- Friction face of a safety clutch on a robot's motor shaft. One washer lies on each side of a steel star, which slips between them in an emergency stop.
- Everything is centred on the shaft: Ø21.96 with two flats, 20.8 mm across.
- The star is hardened spring steel, 1 mm thick, with a Ø30 hub and a Ø22.2 bore.
- Disc springs press the stack with 355 N. Their outer edge, Ø34.6, rests on one washer. The other washer rests on a spacer, Ø25.1 to Ø27.8.
- Both washers must turn with the shaft while the star slips; friction is 0.15 to 0.25.
- Each washer may take up to 1.2 mm of height.
- Six in each robot, 36,000 a year.

Steel on steel would gall when the star slips, so the washers are phosphor bronze.

Thickness follows from the springs. They press at radius 17.3, but the star's hub supports the washer only out to 15. Nothing holds the washer down further in, so it dishes like a disc spring: 355 x 2.3 / 2π = 130 Nmm tilts the ring, and a 1 mm washer bears 6 x 130 / (11.1 x ln(17.5 / 11.1)) = 154 MPa at its bore. Hard-rolled strip takes that. At 0.5 mm it would be about 620, and the edge would bend away eight times as far.

The outside is Ø35, so the springs' edge lies wholly on it. The Ø22.2 bore has two flats 21.0 mm apart, 0.1 mm clear of the shaft on each side. The dished washer bears on the edge of the star's hub, so at friction 0.25 one face passes up to 0.25 x 355 x 0.015 = 1.33 Nm. The shaft's flats touch the washer 3.2 mm from their middle, which makes about 210 N at each flat.

Both washers are alike, so they can't be mixed up. A compound die blanks outline and bore in one stroke, which keeps them concentric.

The part in CadQuery (millimetres):

```python
"""Large clutch washer."""

import cadquery as cq

WASHER_T = 1
FLAT = 0.6

shaft = (19, 27, 32, 28, 22)  # diameters: bore, cam seat, collar, rotor seat, brake seat
discs = (34.6, 22.4, 0.5, 1.2, 3)  # clutch springs: outside, bore, thickness, free height, how many nest in a pack

clutch_r = discs[0] / 2 + 0.2
clutch_bore = shaft[4] + 0.2

hole = (
    cq.Workplane("XY")
    .circle(clutch_bore / 2)
    .extrude(WASHER_T)
    .intersect(
        cq.Workplane("XY")
        .rect(2 * clutch_r, clutch_bore - 2 * FLAT)
        .extrude(WASHER_T)
    )
)

result = cq.Workplane("XY").circle(clutch_r).extrude(WASHER_T).cut(hole)
```
